This gearbox floor, needed 96,000 times a year, lies between a servo's case (recess 38.4 x 18.4 x 0.8 mm) and its cover (mouth 37.9 x 17.9 mm); it is 40 x 20 mm, its seam faces are 3.8 mm apart, and z = 0 is the lower one. Below hang a 17 mm motor at x = 9.65, face at z = 1, with M1.6 holes at y = ±5, a 4.5 x 0.8 mm boss and a 3.84 mm pinion up to z = 3.9; an 11 mm sensor, 9.4 mm across its flats in y, 4 mm thick, at x = -10.1, top at z = 1, its 2 mm shaft rising through from a 3.5 x 0.9 mm neck; and a circuit board, top at z = -16.25, to be seated near its end at x = -13.8, where it has a 1.4 mm hole at y = -5.8. Above, a 5 mm bore bearing at x = -10.1, z = 5.3 to 8.3, brings 200 N sideways, and 2 mm gear pins stand at x = 0.65 (in a 3.5 mm bush) and over the pinion. A 15.36 mm wheel, put in from above, turns on the first pin and meshes with the pinion at z = 2.55 to 3.55. Centres: 0.04 mm zones. Four 2 mm screws pass at 35 x 15 mm.

So many posts, legs and pockets on one plate call for a moulding, here in PA6-GF30. Moulding alone will not keep the centres in 0.04 mm zones, so the gear seats and the lip that enters the cover carry 0.1 mm of stock and are milled in one holding.

The bearing post is 6.4 mm thick, steps down to a 4.99 mm seat on which the bearing slides, and is hollow for the sensor's shaft. Three 2.4 mm ribs tie it to the walls against the 200 N.

A hood over the motor pinion carries the second pin in its roof and is open on one side for the wheel. A flat on the post leaves 15.81 mm between post and hood, so the 15.36 mm wheel can be lowered and then slid into mesh, before its pin goes in.

Underneath, two bosses take the sensor's screws and two long legs seat the board, one with a locating peg. Two tongues on top guide the cover on.

The part in build123d (millimetres):

```python
"""Gear deck."""

import math
from collections import namedtuple
from build123d import *

LENGTH, WIDTH, CORNER = 40, 20, 1.5
BASE_H, CASE_H, DECK_H = 4.7, 14.7, 3.8
Z_CASE = BASE_H
Z_DECK = Z_CASE + CASE_H
FINE_DRAFT = 0.6
SHUT_DRAFT = 3
EDGE_R, SEAM_BEVEL = 0.5, 0.15
ROOM_R, FLOOR_R = 1, 0.4  # inside the mouldings
SCREW_X, SCREW_Y = 35, 15  # case screw pattern
SCREW_CLEAR = 2.2
LIP_T, LIP_H, SEAM_PLAY = 0.8, 0.7, 0.1  # lips that set one layer on the next
SIDE_LIP, END_LIP, LIP_LEAD = (-13.5, 6.2), 10, 0.2
SEAT_STOCK = 0.1
REGISTER_H = 1
REGISTER_R = 1.5
REGISTER_PLAY = 0.02
Teeth = namedtuple("Teeth", "module count shift backlash")  # backlash: what comes off each tooth, mostly the wheels'
MOTOR_TEETH, WHEEL_1 = Teeth(0.3, 10, 0.4, 0.01), Teeth(0.3, 50, -0.4, 0.06)
PINION_3, OUT_TEETH = Teeth(0.5, 11, 0.4, 0.01), Teeth(0.5, 32, -0.4, 0.03)
X_OUT = -10.1
X_MID = X_OUT + OUT_TEETH.module * (OUT_TEETH.count + PINION_3.count) / 2
X_MOTOR = X_MID + WHEEL_1.module * (WHEEL_1.count + MOTOR_TEETH.count) / 2
LEAD_IN = 0.15
SEAT_LEAD = 0.3
BUSH_SEAT = 3.47
Z_OUT = 25.2
Bearing = namedtuple("Bearing", "bore outside width")
LOWER = Bearing(5, 11, 3)
POST_SEAT_D = LOWER.bore - 0.01
RECESS_DEEP = 2.5
Z_LOWER = Z_OUT + RECESS_DEEP - LOWER.width
COVER_WALL, COVER_CHAMFER = 1.15, 5.25
PLATE_UNDER, PLATE_TOP = 1, 2.2
TONGUE_X, TONGUE_L, TONGUE_T, TONGUE_H, TONGUE_PLAY, TONGUE_LEAD = 11.5, 3, 0.95, 3.5, 0.1, 0.4
POST_D, POST_FLAT, POST_BORE, POST_RIB_T, POST_TOP = 6.4, 2.1, 2.4, 2.4, 8.1
HOOD_D, HOOD_BORE, HOOD_OPEN, HOOD_UNDER, HOOD_ROOF, HOOD_BOSS_D, HOOD_TOP, HOOD_PIN = 6.5, 4.55, 1.1, 4.2, 5, 3.6, 7, 1.98
THRUST_D, THRUST_H, WEB_X, MOTOR_ROOM_D = 6, 0.15, -2, 17.2
POT_BOSS_W = 3.8
POT_SCREW_Y = 6.4
POT_PILOT = 1.45
POT_PILOT_DEEP = 4.55
POT_NIP = 0.15
POT_PLAY = 0.05
LEG_X, LEG_Y, LEG_D, LEG_DRAFT, PEG_D, PEG_L = -13.8, 5.8, 2.3, 0.5, 1.2, 1.3
REBATE_RIM = 0.8
INNER_CHAMFER = 4.4
INNER_L, INNER_W = LENGTH - 2 * (REBATE_RIM + SEAM_PLAY + LIP_T), WIDTH - 2 * (REBATE_RIM + SEAM_PLAY + LIP_T)
MOTOR_L = 17
MOTOR_HOLES = 10
MOTOR_CLEAR = 1.8
Z_PLATE = Z_DECK + PLATE_UNDER
POT_FLATS = 9.4
POT_H = 4
POT_BUSH_D = 3.5
POT_BUSH_H = 0.9
INSULATOR_T = 0.25
BOARD_T = 0.8
Z_BOARD = Z_PLATE - MOTOR_L - INSULATOR_T - BOARD_T
PEG_AT = (LEG_X, -LEG_Y)
UP = (Align.CENTER, Align.CENTER, Align.MIN)
DOWN = (Align.CENTER, Align.CENTER, Align.MAX)


def level(z):
    return Plane.XY.offset(z)


def slope(degrees):
    return math.tan(math.radians(degrees))


def octagon(length, width, corner, z, radius=ROOM_R):
    """The room between the four screw posts."""
    with BuildSketch(level(z)) as outline:
        Rectangle(length, width)
        chamfer(outline.vertices(), corner)
        if radius:
            fillet(outline.vertices(), radius)
    return outline.sketch


def mouth(grow, z, radius=REGISTER_R):
    """The cover's inside at its rim, grown all round."""
    return octagon(LENGTH + 2 * (grow - COVER_WALL), WIDTH + 2 * (grow - COVER_WALL), COVER_CHAMFER + grow * (2 - math.sqrt(2)), z, radius)


def seat(across, deep, lead, stock=0):
    """A bore that rises from its mouth at z = 0, with a lead-in, and with stock left on its wall."""
    with BuildPart() as bore:
        Cylinder(across / 2 - stock, deep, align=UP)
        Cone(across / 2 + lead, across / 2 - stock, lead + stock, align=UP)
    return bore.part


def seam_lips(z):
    """Four lips that enter a rebate of the case."""
    with BuildSketch(level(z)) as lips:
        with Locations((sum(SIDE_LIP) / 2, 0)), GridLocations(0, INNER_W + LIP_T, 1, 2):
            Rectangle(SIDE_LIP[1] - SIDE_LIP[0], LIP_T)
        with GridLocations(INNER_L + LIP_T, 0, 2, 1):
            Rectangle(LIP_T, END_LIP)
    return lips.sketch


def hood_core():
    # The room of the motor's boss and pinion
    with BuildPart() as core:
        with Locations((X_MOTOR, 0, 0)):
            Cylinder(HOOD_BORE / 2, PLATE_TOP, align=UP)
        with Locations((X_MOTOR, 0, PLATE_TOP)):
            Cone(HOOD_BORE / 2, HOOD_BORE / 2 - (HOOD_UNDER - PLATE_TOP) * slope(SHUT_DRAFT), HOOD_UNDER - PLATE_TOP, align=UP)
    return core.part


stock = 0

# Plate, post, hood and legs
core = hood_core()
tray_l, tray_w = LENGTH - 2 * (COVER_WALL + LIP_T), WIDTH - 2 * (COVER_WALL + LIP_T)
post_shoulder, leg_end = Z_LOWER - Z_DECK, Z_BOARD + BOARD_T - Z_DECK
with BuildPart() as deck:
    with BuildSketch():
        RectangleRounded(LENGTH, WIDTH, CORNER)
    extrude(amount=DECK_H, taper=FINE_DRAFT)
    chamfer(deck.edges().group_by(Axis.Z)[-1], SEAM_BEVEL)
    extrude(mouth(SEAT_STOCK - REGISTER_PLAY + stock, DECK_H, REGISTER_R + stock), amount=REGISTER_H)
    chamfer(deck.edges().group_by(Axis.Z)[-1], LIP_LEAD + stock)
    extrude(mouth(-LIP_T, PLATE_TOP, ROOM_R), amount=DECK_H, taper=-FINE_DRAFT, mode=Mode.SUBTRACT)
    fillet(deck.edges().filter_by_position(Axis.Z, PLATE_TOP - 0.01, PLATE_TOP + 0.01).filter_by(Plane.XY), FLOOR_R)
    extrude(seam_lips(0), amount=-LIP_H)
    chamfer(deck.edges().group_by(Axis.Z)[0], LIP_LEAD)
    with BuildSketch(level(PLATE_TOP)):  # two tongues clock the cover before the pins reach the cover's bushes
        with Locations((TONGUE_X, 0)), GridLocations(0, WIDTH - 2 * (COVER_WALL + TONGUE_PLAY) - TONGUE_T, 1, 2):
            Rectangle(TONGUE_L, TONGUE_T)
    extrude(amount=DECK_H + TONGUE_H - PLATE_TOP, taper=FINE_DRAFT)
    tips = deck.edges().group_by(Axis.Z)[-1].sort_by(Axis.Y)
    chamfer([tips[0], tips[-1]], TONGUE_LEAD)
    with BuildSketch():  # hollows for the sensor and the motor's face
        add(octagon(INNER_L, INNER_W, INNER_CHAMFER, 0))
        with Locations((WEB_X, 0)):
            Rectangle(LENGTH, WIDTH, align=(Align.MAX, Align.CENTER), mode=Mode.INTERSECT)
        with Locations((X_MOTOR, 0)):
            Circle(MOTOR_ROOM_D / 2)
    extrude(amount=PLATE_UNDER, mode=Mode.SUBTRACT)
    with BuildSketch(level(PLATE_UNDER)):  # screw bosses beside the sensor's flats; they end short, so that the heads nip it
        deep = INNER_W / 2 - POT_FLATS / 2
        with Locations((X_OUT, 0)), GridLocations(0, POT_FLATS + deep + 2 * POT_PLAY, 1, 2):
            RectangleRounded(POT_BOSS_W, deep, EDGE_R)
    extrude(amount=POT_NIP - POT_H, taper=FINE_DRAFT)
    with Locations((LEG_X, 0, PLATE_UNDER)), GridLocations(0, 2 * LEG_Y, 1, 2):  # two legs seat the board's far end, and a peg on one clocks it
        Cone(LEG_D / 2 - (PLATE_UNDER - leg_end) * slope(LEG_DRAFT), LEG_D / 2, PLATE_UNDER - leg_end, align=DOWN)
    with Locations((*PEG_AT, leg_end)):
        Cylinder(PEG_D / 2, PEG_L, align=DOWN)
    chamfer(deck.edges().group_by(Axis.Z)[0], SEAT_LEAD)
    with BuildPart() as post:  # bearing post, with a flat that lets gear 1 down past the hood
        with BuildSketch(level(PLATE_TOP)):
            with Locations((X_OUT, 0)):
                Circle(POST_D / 2)
        extrude(amount=post_shoulder - PLATE_TOP, taper=FINE_DRAFT)
        with Locations((X_OUT, 0, post_shoulder)):
            Cylinder(POST_SEAT_D / 2 + stock, POST_TOP - post_shoulder, align=UP)
        chamfer(post.edges().group_by(Axis.Z)[-1], SEAT_LEAD + stock)
        split(bisect_by=Plane((X_OUT + POST_FLAT, 0, POST_TOP), z_dir=(-1, 0, -slope(FINE_DRAFT))))
    with BuildSketch(level(PLATE_TOP)):  # three ribs brace it against the walls
        with Locations((X_OUT, 0)):
            Rectangle(POST_RIB_T, tray_w + LIP_T / 2)
            Rectangle((tray_l + LIP_T / 2) / 2 + X_OUT, POST_RIB_T, align=(Align.MAX, Align.CENTER))
    extrude(amount=DECK_H + REGISTER_H - PLATE_TOP)
    with BuildPart():  # hood over the motor pinion, open toward gear 1
        with Locations((X_MOTOR, 0, PLATE_TOP)):
            Cone(HOOD_D / 2, HOOD_D / 2 - (HOOD_ROOF - PLATE_TOP) * slope(SHUT_DRAFT), HOOD_ROOF - PLATE_TOP, align=UP)
        split(bisect_by=Plane.YZ.offset(X_MOTOR - HOOD_OPEN))
        with Locations((X_MOTOR, 0, HOOD_UNDER)):
            Cylinder(HOOD_BOSS_D / 2, HOOD_TOP - HOOD_UNDER, align=UP)
    add(core, mode=Mode.SUBTRACT)
    with Locations(Location((X_MOTOR, 0, HOOD_TOP), (180, 0, 0))):
        add(seat(HOOD_PIN, HOOD_TOP - HOOD_ROOF, LEAD_IN, stock), mode=Mode.SUBTRACT)
    with Locations((X_MID, 0, PLATE_TOP)):
        Cylinder(THRUST_D / 2, THRUST_H, align=UP)
    with Locations(Location((X_MID, 0, PLATE_TOP + THRUST_H), (180, 0, 0))):
        add(seat(BUSH_SEAT, PLATE_TOP + THRUST_H - PLATE_UNDER, LEAD_IN, stock), mode=Mode.SUBTRACT)
    with Locations((X_OUT, 0, PLATE_UNDER)):
        Cylinder((POT_BUSH_D + POT_PLAY) / 2, POT_BUSH_H + 0.1, align=UP, mode=Mode.SUBTRACT)
        Cone(POST_BORE / 2 + 0.1, POST_BORE / 2, POST_TOP - PLATE_UNDER, align=UP, mode=Mode.SUBTRACT)
    with Locations((X_OUT, 0, PLATE_UNDER - POT_H)), GridLocations(0, 2 * POT_SCREW_Y, 1, 2):
        Cylinder(POT_PILOT / 2, POT_PILOT_DEEP, align=UP, mode=Mode.SUBTRACT)
    with Locations((X_MOTOR, 0)), GridLocations(0, MOTOR_HOLES, 1, 2):
        Cylinder(MOTOR_CLEAR / 2, PLATE_TOP, align=UP, mode=Mode.SUBTRACT)
    with GridLocations(SCREW_X, SCREW_Y, 2, 2):
        Cylinder(SCREW_CLEAR / 2, DECK_H, align=UP, mode=Mode.SUBTRACT)

result = deck.part
```
